The output of a small servo turns at 110 rpm, drives a horn and stalls at up to 1.13 N m, with 113 N sideways at its tip. Heights are from the top face of the lower of two fixed bushes, each 6 mm bore and 3 mm long; the upper one spans 10.5 to 13.5, and the cover that holds it is lowered over the shaft. A 14-tooth pinion of module 0.4, shifted out 0.3 module, drives at 3:1 from 11.23 mm away with teeth from 3.5 to 8.0, inside a 17.8 mm circle; wheels on the pinion's axis leave only 4.27 mm of radius from 0.3 to 1.3 and from 8.0 to 10.2. The horn has a standard 25-tooth, 5.96 mm socket from 15.6 to 19.6 and an M3 screw that needs 5 mm of thread. Yearly need: 100,000.

One piece carries the torque from tooth to horn, so there is no joint to slip. It is turned from C360 bar, with both journals, the hub and the wheel blank cut in one chucking so that they run true.

The wheel has 42 teeth, shifted in by 0.3 module, and is 17.36 mm across and 4 mm thick. At stall its teeth carry about 140 N, or 250 MPa at the root.

The journals are 5.96 mm, the same as the spline, so the upper bush passes over the spline at assembly. The hub between the bushes is 8 mm, which clears the wheels beside it by 0.27 mm. Its shoulders take thrust on the bush faces with 0.25 mm of end float.

The spline is cut on a gear shaper and runs out into a relief 0.5 mm wide and 5.3 mm across. With the M3 hole inside, that neck sees 1130 / 26 = 43 MPa in torsion at stall.

CAD program (CadQuery, mm):

```python
"""Output gear, on the z axis; the top face of the lower bush is at z = 24."""

import math
import cadquery as cq

LEAD_IN = 0.3
PRESSURE_ANGLE, SHIFT, BACKLASH, ROOT_FILLET = 20, 0.3, 0.025, 0.3  # pinions shifted out, wheels in
COARSE_M = 0.4
OUTPUT_TEETH = 42
SEAT_Z = 24
ROOF_Z = 34.5
FLOAT = 0.25
FACE_GAP = 0.5
END_PLAY = FLOAT / 2
WHEEL_LIFT = 0.3
WHEEL1_T = 1
WHEEL2_T = 1.2
OUTPUT_T = 4
WHEEL1_Z = SEAT_Z + WHEEL_LIFT
WHEEL2_Z = WHEEL1_Z + WHEEL1_T + FACE_GAP
OUTPUT_Z = WHEEL2_Z + WHEEL2_T + FACE_GAP
BUSH_L = 3
SPLINE_TEETH, SPLINE_D, SPLINE_Z, SPLINE_TOP, SPLINE_TIP = 25, 5.96, 39.6, 43.6, 0.45  # 25T servo spline
SPLINE_BLANK_D, SPLINE_ROOT_D, SPLINE_LAND, RELIEF_D, RELIEF_W = 6, 5.45, 0.1, 5.3, 0.5
JOURNAL_D, HUB_D = SPLINE_D, 8  # the hub's shoulders take the thrust on the bushes' faces, 16 mm2 each way
HORN_THREAD, HORN_THREAD_L, HORN_DRILL, HORN_DRILL_L, HORN_SINK_D = 3, 5, 2.5, 7, 3.4  # M3 horn screw, depth


def level(z):
    return cq.Workplane("XY", origin=(0, 0, z))


def tan(angle):
    return math.tan(math.radians(angle))


def polar(radius, angle):
    return radius * math.cos(angle), radius * math.sin(angle)


def tip_d(teeth, module, shift):
    return module * (teeth + 2 + 2 * shift)


def root_d(teeth, module, shift):
    return module * (teeth - 2.5 + 2 * shift)


def flank(teeth, module, shift, top, steps):
    """(radius, half the tooth's angle) along an involute flank, from above the root fillet to the radius top."""
    pitch, a = module * teeth / 2, math.radians(PRESSURE_ANGLE)
    base, start = pitch * math.cos(a), root_d(teeth, module, shift) / 2 + ROOT_FILLET * module
    half = (module * (math.pi / 2 + 2 * shift * math.tan(a)) - BACKLASH) / (2 * pitch) + math.tan(a) - a
    radii = [start + (top - start) * k / steps for k in range(steps + 1)]
    rolls = [math.acos(min(base / r, 1)) for r in radii]
    return [(r, half - math.tan(b) + b) for r, b in zip(radii, rolls)]


def toothed(z, teeth, module, shift):
    """A spur gear in plan at height z, with a tooth on +x."""
    side, root = flank(teeth, module, shift, tip_d(teeth, module, shift) / 2, 4), root_d(teeth, module, shift) / 2
    (foot, at_foot), (tip, at_tip), step = side[0], side[-1], 2 * math.pi / teeth
    at_root, radius = at_foot + 0.9 * ROOT_FILLET * module / root, ROOT_FILLET * module
    outline = level(z).moveTo(*polar(root, -at_root))
    for k in range(teeth):
        mid = k * step
        outline = (
            outline.radiusArc(polar(foot, mid - at_foot), radius)
            .spline([polar(r, mid - a) for r, a in side])
            .threePointArc(polar(tip, mid), polar(tip, mid + at_tip))
            .spline([polar(r, mid + a) for r, a in reversed(side)])
            .radiusArc(polar(root, mid + at_root), radius)
            .threePointArc(polar(root, mid + step / 2), polar(root, mid + step - at_root))
        )
    return outline.close()


def spline_section():
    """Corners of the 25T spline: vee teeth with a land at tip and root."""
    step, tip, root = 2 * math.pi / SPLINE_TEETH, SPLINE_D / 2, SPLINE_ROOT_D / 2
    tooth = [(root, SPLINE_LAND / 2 / root - step / 2), (tip, -SPLINE_LAND / 2 / tip), (tip, SPLINE_LAND / 2 / tip), (root, step / 2 - SPLINE_LAND / 2 / root)]
    return [polar(r, k * step + a) for k in range(SPLINE_TEETH) for r, a in tooth]


foot = SEAT_Z - BUSH_L
gear = level(foot).circle(JOURNAL_D / 2).extrude(SPLINE_Z - foot).faces("<Z").edges().chamfer(LEAD_IN)
blank = level(SPLINE_Z).circle(SPLINE_BLANK_D / 2).extrude(SPLINE_TOP - SPLINE_Z).faces(">Z").edges().chamfer(SPLINE_TIP)
hub = level(SEAT_Z + END_PLAY).circle(HUB_D / 2).extrude(ROOF_Z - SEAT_Z - 2 * END_PLAY)
teeth = toothed(OUTPUT_Z, OUTPUT_TEETH, COARSE_M, -SHIFT).extrude(OUTPUT_T)
gear = gear.union(blank).union(hub).union(teeth)

# spline, with the relief in which its tool runs out
gear = gear.cut(level(SPLINE_Z).circle(SPLINE_D).polyline(spline_section()).close().extrude(SPLINE_TOP - SPLINE_Z))
gear = gear.cut(level(SPLINE_Z).circle(SPLINE_D).circle(RELIEF_D / 2).extrude(-RELIEF_W))

# tapped hole of the horn screw
sink, thread, end = SPLINE_TOP - (HORN_SINK_D - HORN_THREAD) / 2, SPLINE_TOP - HORN_THREAD_L, SPLINE_TOP - HORN_DRILL_L
hole = (
    cq.Workplane("XZ")
    .polyline([
        (0, end - HORN_DRILL / 2 / tan(59)), (HORN_DRILL / 2, end), (HORN_DRILL / 2, thread), (HORN_THREAD / 2, thread),
        (HORN_THREAD / 2, sink), (HORN_SINK_D / 2, SPLINE_TOP), (0, SPLINE_TOP)])
    .close()
    .revolve(360, (0, 0), (0, 1))
)

result = gear.cut(hole)
```
